We need the turning face of a robot joint, which passes 22.5 Nm of peak torque and 15 Nm of tilt to the arm's link. The link brings a 9 mm spigot and six M3 screws on a 25 mm circle, every 60° from 0°; three 4 mm pins on a 21 mm circle (90°, 210°, 330°) run through to a 29.9 mm steel hub that ends 5.2 mm behind the link's face and has M3 threads on the 25 mm circle at 30°, 150° and 270°. The inner ring of the output bearing, 30 mm inside and 34 mm outside, has its front face 13.2 mm back and must be clamped; a fixed O-ring, 35 x 1.5 mm in a 37.6 mm groove, rubs 4.1 mm back inside a 35.6 mm bore, and 1,500 sets are built a year.

One part has to drive the link, clamp a bearing and run in a seal. Stainless 303 turns well and gives the O-ring a 35 mm track that needs no coating to resist rust.

A skirt reaches back over the hub to the bearing's inner ring. Its 29.93 mm bore centres the flange, and its wall is about 1.8 mm. The disc's underside stays 0.2 mm clear of the hub, so the three countersunk M3 screws pull on the bearing, not on the hub. Skirt end, bore and seal track are turned in one chucking, so they run true.

The disc is 5 mm thick. Each pin takes 22.5 / (3 x 0.0105) = 714 N, which presses on the hole with 714 / (4 x 5) = 36 MPa. The pin holes are reamed last, together with the hub, so that all three bear. Behind the track the outside tapers to 33.5 mm, which eases the flange through the O-ring.

The model, in build123d:

```python
"""Output flange, built on its skirt's end (z = 0) with the link's face up, at z = 13.2.

Names that end in _Z are heights above the joint's rear face, 94.5 mm behind the link's face."""

from math import cos, radians, sin
from build123d import *

FLANGE_D = 35
FACE_Z = 94.5
EDGE, LEAD = 0.2, 0.3  # broken edge, lead-in
SLIP = 0.03
CENTRE_BORE = 9
CENTRE_CHAMFER = 0.6
FLANGE_CHAMFER = 0.5
PIN_D = 4
PIN_R = 10.5
FLANGE_HOLE_R = 12.5
PLANET_ANGLES = PIN_ANGLES = (90, 210, 330)
POST_ANGLES = RADIAL_ANGLES = (270, 30, 150)
FLANGE_TAP_ANGLES = tuple(range(0, 360, 60))
CLEARANCE = {2: 2.2, 2.5: 2.9, 3: 3.4}
SUNK_HEAD = {2: (3.8, 4.4), 3: (5.5, 6.3)}  # ISO 7046: head, countersink
OUTPUT_W = 5
BEARING_Z = 76.3
BEARING_TOP_Z = BEARING_Z + OUTPUT_W
ABUTMENT_D = 33.5
FLANGE_T = 5
HUB_D = 29.9
FLANGE_Z = FACE_Z - FLANGE_T
SEAL_LEAD_Z = (86.5, 88.7)


def polar(r, angle):
    return r * cos(radians(angle)), r * sin(radians(angle))


def spots(r, angles, z=0):
    return [(*polar(r, a), z) for a in angles]


class Turned:
    """A turned shape: its outside and its bore from rear to front, as (diameter, height) or (diameter, height, chamfer).

    It keeps them as (radius, z) with the chamfers cut, and with z = 0 at its lowest face, which stands at self.base."""

    def __init__(self, outside, bore=None):
        self.base, self.length = outside[0][1], outside[-1][1] - outside[0][1]
        bore = bore or [(0, outside[0][1]), (0, outside[-1][1])]
        loop = [(Vector(c[0] / 2, c[1] - self.base), c[2] if len(c) > 2 else 0) for c in outside + bore[::-1]]
        cut = []
        for k, (corner, size) in enumerate(loop):
            beside = (loop[k - 1][0], loop[(k + 1) % len(loop)][0])
            cut.append([corner + (p - corner).normalized() * size for p in beside] if size else [corner])
        self.outside = [(p.X, p.Y) for some in cut[:len(outside)] for p in some]
        self.bore = [(p.X, p.Y) for some in cut[len(outside):] for p in some][::-1]

    def section(self):
        with BuildSketch(Plane.XZ) as half:
            with BuildLine():
                Polyline(*self.outside, *self.bore[::-1], close=True)
            make_face()
        return half.sketch


FLANGE = Turned(
    [(ABUTMENT_D, BEARING_TOP_Z, EDGE), (ABUTMENT_D, SEAL_LEAD_Z[0]), (FLANGE_D, SEAL_LEAD_Z[1]), (FLANGE_D, FACE_Z, FLANGE_CHAMFER)],
    [(HUB_D + SLIP, BEARING_TOP_Z, LEAD), (HUB_D + SLIP, FLANGE_Z), (CENTRE_BORE, FLANGE_Z), (CENTRE_BORE, FACE_Z, CENTRE_CHAMFER)])

with BuildPart() as flange:
    revolve(FLANGE.section(), Axis.Z)
    with Locations(*spots(PIN_R, PIN_ANGLES, FLANGE.length)):
        Hole(PIN_D / 2)
    with Locations(*spots(FLANGE_HOLE_R, FLANGE_TAP_ANGLES, FLANGE.length)):
        Hole(3 / 2)  # M3, for the driven link
    with Locations(*spots(FLANGE_HOLE_R, POST_ANGLES, FLANGE.length)):
        CounterSinkHole(CLEARANCE[3] / 2, SUNK_HEAD[3][1] / 2, counter_sink_angle=90)

result = flange.part
```
